A 0.85 kg coil lies in a plastic case and must not rattle in transit or in service. Pads between case and coil hold it from both faces, at each end: four per unit, 80,000 a year.

At each place the case offers ten parallel ribs, 1.2 mm wide and 4 mm apart, 37.2 mm over all. With the case shut, the coil's flat side stands 3.6 mm above the rib tops. Coil height varies a little with the winding. Across the limb there are 16 mm between the coil's locating stops and the outer wall. The pad must stay put while the case is turned over and closed. Air is at 40 °C and the coil at about 70 °C.

Since the coil's height scatters, the pad has to be soft and well compressed. Firm self-adhesive EPDM foam in a 5 mm stock thickness is squeezed to 3.6 mm, or 28 %. That keeps pressure on a coil that comes out slightly low, without forcing the case open on one that is high. EPDM stays springy at the coil's 70 °C, where polyethylene foam would slowly go flat and let the coil rattle.

The outline is 40 x 15 mm. The length covers all ten ribs, and the width leaves 1 mm in the 16 mm space. Corners have a 2 mm radius, which a bent steel-rule die cuts easily. The adhesive holds the pad on the ribs when the half case is turned over.

The model, in CadQuery:

```python
"""Packing pad."""

import cadquery as cq

PAD_L = 40
PAD_W = 15
PAD_R = 2
PAD_T = 5

result = (
    cq.Workplane("XY")
    .box(PAD_L, PAD_W, PAD_T, centered=(True, True, False))
    .edges("|Z")
    .fillet(PAD_R)
)
```
